- Carries a rubber tyre on a gearmotor's shaft; 10,000 a year, two per robot.
- Datum: wheel axis and the tyre's middle plane; distances inboard, in mm.
- Shaft: 5.4 diameter, 3.7 over two flats. Its end is at 9; the gearbox's round collar begins at 17.2.
- Robot's wall: outer face at 15, with a 10.6 hole round the shaft. Two screw heads reach out to 13.6, at radius 22.
- Tyre: 66 outside, 25.5 wide, hollow. Two beads with a free bore of 48.4 and outer faces 21 apart; outside them are recesses of 53.6 diameter.
- Torque 0.08 N·m stalled; about 17 N down with a child's hand on the robot.
- Pushed on by hand, indoors, without screws or glue.

The tyre has to stay on by its own stretch. Its beads sit on 49.6 mm seats, which stretches them 2.5 %, between flanges of 53.4 mm. That channel is an undercut, so the ABS moulding needs two slides; at 10,000 a year they are worth having.

The bore clears the shaft by 0.05 mm a side. Two crush ribs bite 0.05 mm each into its round sides, so it pushes on by hand and still grips, while the flats carry the torque. A floor in the bore meets the shaft's end and sets the wheel's position.

The boss is 8.6 mm across and runs free in the wall's hole. It ends at 16.8, 0.4 mm short of the gearbox's collar, so 7.8 mm of shaft is held.

Five spokes, 11 mm deep, join boss and rim. They are channels with 1.5 mm walls, open to the back, which avoids thick sections that would sink. The rim's inner face is at 12.2, 1.4 mm clear of the screw heads.

The part in build123d (millimetres):

```python
"""Hub. The wheel's axis is z, with z = 0 in the tyre's middle plane and the outer face at +z, so distances inboard are negative here."""

import math
from build123d import *

DRAFT = 1
CRUSH, CRUSH_R = 0.1, 0.5  # how far the two crush ribs together bite into the shaft, and a rib's radius
INNER = 36.5  # from the robot's middle to the inner face of its wall
TRACK = 109
HUB_W, HUB_WALL, HUB_FILLET = 24.4, 1.8, 0.6
FLANGE_R, FLANGE_T, BARREL_R = 26.7, 1.6, 24.8
BORE_R, LEDGE_R, LEDGE_Z = 22.6, 21.4, 8.2  # the barrel's inside, and where it steps in to the rim's well
WELL_R = LEDGE_R + HUB_WALL
SPOKES, SPOKE_TIP, SPOKE_ROOT_R, SPOKE_EDGE = 5, 5.2, 11, 0.3
SPOKE_FACE, SPOKE_DISH, SPOKE_DEEP, SPOKE_DRAFT = 11.6, 1.4, 11, 2
SPOKE_BACK = SPOKE_FACE - SPOKE_DEEP
SPOKE_WALL = 1.5  # each spoke is a channel, open to the back
DIMPLE_AT, DIMPLE_D = 15, 0.8
CUP_R, CUP_FLOOR, BUTTON_R, BUTTON_H = 8.7, 7, 5.2, 1.2
BOSS_D, BOSS_END, BOSS_CORE = 8.6, -16.8, 3.2
BORE_PLAY = 0.1  # the bore clears the shaft, and two crush ribs grip it
TT_SHAFT, TT_FLAT, TT_OUT = 5.4, 3.7, 9
LOW = (Align.CENTER, Align.CENTER, Align.MIN)


def slanted(origin, angle, along, across):
    """A point given along and across a line that leaves the origin at an angle."""
    c, s = math.cos(math.radians(angle)), math.sin(math.radians(angle))
    return (origin[0] + along * c - across * s, origin[1] + along * s + across * c)


def rounded(*corners):
    """A polygon through (x, y) or (x, y, radius)."""
    with BuildSketch() as shape:
        Polygon(*[c[:2] for c in corners], align=None)
        for x, y, radius in (c for c in corners if len(c) == 3):
            fillet(shape.vertices().sort_by_distance((x, y, 0))[0], radius)
    face = shape.face()
    return face if face.normal_at().Z > 0 else -face


def drafted(sketch, height, angle=DRAFT):
    """A sketch on z = 0 raised to that height, with all its sides leaning in."""
    with BuildPart() as body:
        extrude(sketch, height, dir=(0, 0, 1))
        draft(body.faces() - body.faces().filter_by(Plane.XY), Plane.XY, angle)
    return body.part


def flatted(d, flat):
    """A circle with two flats, which face along y."""
    with BuildSketch() as section:
        Circle(d / 2)
        Rectangle(d + 1, flat, mode=Mode.INTERSECT)
    return section.sketch


def crush_rib(length):
    """A round rib along z with a tapered start."""
    with BuildPart() as rib:
        with BuildSketch(Plane.XZ):
            Polygon((0, 0), (CRUSH_R / 2, 0), (CRUSH_R, 0.8), (CRUSH_R, length), (0, length), align=None)
        revolve(axis=Axis.Z)
    return rib.part


def spoke_star(grow):
    """The five tapered spokes as their faces show, or a line that far outside them."""
    root = slanted((0, 0), 180 / SPOKES, SPOKE_ROOT_R, 0)
    taper = math.atan2(root[1] - SPOKE_TIP / 2, BARREL_R - root[0])
    tip, valley = SPOKE_TIP / 2 + grow / math.cos(taper), SPOKE_ROOT_R + grow / math.sin(math.pi / SPOKES + taper)
    corners = []
    for k in range(SPOKES):
        turn = 360 * k / SPOKES
        corners += [slanted((0, 0), turn, BARREL_R, -tip), slanted((0, 0), turn, BARREL_R, tip), (*slanted((0, 0), turn + 180 / SPOKES, valley, 0), 2 - grow)]
    return rounded(*corners)


def spoke_dish(drop):
    """All that lies behind the spokes' dished face, or behind a face that far below it."""
    face, reach = SPOKE_FACE - drop, BARREL_R + 3
    with BuildPart() as dish:
        with BuildSketch(Plane.XZ):
            Polygon((0, SPOKE_BACK), (reach, SPOKE_BACK), (reach, face - SPOKE_DISH * reach / BARREL_R), (CUP_R + 0.7, face), (0, face), align=None)
        revolve(axis=Axis.Z)
    return dish.part


def spoke_channels(lean):
    """The hollow of the spokes, and the room round the boss"""
    with BuildSketch() as star:
        add(spoke_star(lean - SPOKE_WALL))
        Circle(LEDGE_R - 0.3, mode=Mode.INTERSECT)
        fillet(star.vertices().sort_by_distance((0, 0, 0))[-2 * SPOKES:], HUB_FILLET + lean + 0.1)
    with BuildPart() as channels:
        add(drafted(star.sketch, SPOKE_DEEP, SPOKE_DRAFT).moved(Pos(0, 0, SPOKE_BACK)))
        add(spoke_dish(HUB_WALL), mode=Mode.INTERSECT)
        fillet(channels.faces().filter_by(GeomType.CONE).sort_by(SortBy.AREA)[-1].outer_wire().edges(), HUB_FILLET)
    return channels.part


half, cup_out, cup_back, well = HUB_W / 2, CUP_R + HUB_WALL, CUP_FLOOR - HUB_WALL, LEDGE_Z - HUB_WALL
lean = SPOKE_DEEP * math.tan(math.radians(SPOKE_DRAFT))
with BuildPart() as hub:
    # Five deep spokes with bevelled edges, which end in the wall of the rim
    add(drafted(spoke_star(lean), SPOKE_DEEP + 1, SPOKE_DRAFT).moved(Pos(0, 0, SPOKE_BACK)))
    add(spoke_dish(0), mode=Mode.INTERSECT)
    chamfer(hub.faces().filter_by(GeomType.CONE).sort_by(SortBy.AREA)[-1].outer_wire().edges(), SPOKE_EDGE)
    Cylinder(WELL_R - 0.2, 2 * HUB_W, mode=Mode.INTERSECT)
    add(spoke_channels(lean), mode=Mode.SUBTRACT)
    with Locations((0, 0, CUP_FLOOR)):
        Cylinder(CUP_R + 0.5, HUB_W, align=LOW, mode=Mode.SUBTRACT)
    with BuildSketch(Plane.XZ):
        # Rim: two flanges, a seat for each bead of the tyre, and a well between them
        add(rounded((BORE_R + 0.3, half - 0.4, 0.4), (BARREL_R, half - 0.4), (BARREL_R + 0.3, half), (FLANGE_R - 0.05, half, 0.6), (FLANGE_R, half - FLANGE_T),
                    (BARREL_R, half - FLANGE_T - 0.1, 0.4), (BARREL_R, well + 1, 0.6), (WELL_R, well, 0.6), (WELL_R, -well, 0.6), (BARREL_R, -well - 1, 0.6),
                    (BARREL_R, FLANGE_T + 0.1 - half, 0.4), (FLANGE_R, FLANGE_T - half), (FLANGE_R - 0.05, -half, 0.6), (BORE_R + 0.3, -half, 0.4), (BORE_R + 0.15, -LEDGE_Z, 0.6),
                    (LEDGE_R + 0.1, 1 - LEDGE_Z, 0.6), (LEDGE_R - 0.15, SPOKE_BACK), (LEDGE_R, LEDGE_Z, 0.4), (BORE_R + 0.1, LEDGE_Z, HUB_FILLET)))
        # Centre cup with a raised button, and the cored boss that reaches to the gearbox
        add(rounded((0, CUP_FLOOR + BUTTON_H), (BUTTON_R - 0.2, CUP_FLOOR + BUTTON_H, 0.4), (BUTTON_R, CUP_FLOOR, 0.3), (CUP_R - 0.3, CUP_FLOOR, 0.6), (CUP_R, SPOKE_FACE, 0.4),
                    (CUP_R + 0.7, SPOKE_FACE), (cup_out + 0.1, SPOKE_FACE - 1), (cup_out - 0.1, cup_back, 0.6), (BOSS_D / 2 + 0.2, cup_back, 1), (BOSS_D / 2 - 0.1, BOSS_END, 0.4),
                    (BOSS_CORE / 2, BOSS_END), (BOSS_CORE / 2 - 0.25, CUP_FLOOR - 0.6), (0, CUP_FLOOR - 0.6)))
    revolve(axis=Axis.Z)
    with Locations((0, 0, SPOKE_FACE - 1)):
        with PolarLocations(DIMPLE_AT, SPOKES):
            Cylinder(DIMPLE_D / 2, 2, align=LOW, mode=Mode.SUBTRACT)  # a dimple in each spoke
    # Bore for the TT shaft, with a lead-in, two crush ribs and a floor for the shaft's end
    bore = flatted(TT_SHAFT + BORE_PLAY, TT_FLAT + BORE_PLAY)
    extrude(bore.moved(Pos(0, 0, BOSS_END)), INNER + TT_OUT - TRACK / 2 - BOSS_END, mode=Mode.SUBTRACT)
    extrude(flatted(TT_SHAFT + 0.7, TT_FLAT + 0.7).moved(Pos(0, 0, BOSS_END)), 0.6, taper=30, mode=Mode.SUBTRACT)
    with Locations((0, 0, BOSS_END + 2)):
        with PolarLocations(TT_SHAFT / 2 - CRUSH / 2 + CRUSH_R, 2):
            add(crush_rib(TT_OUT - 3))

result = hub.part
```
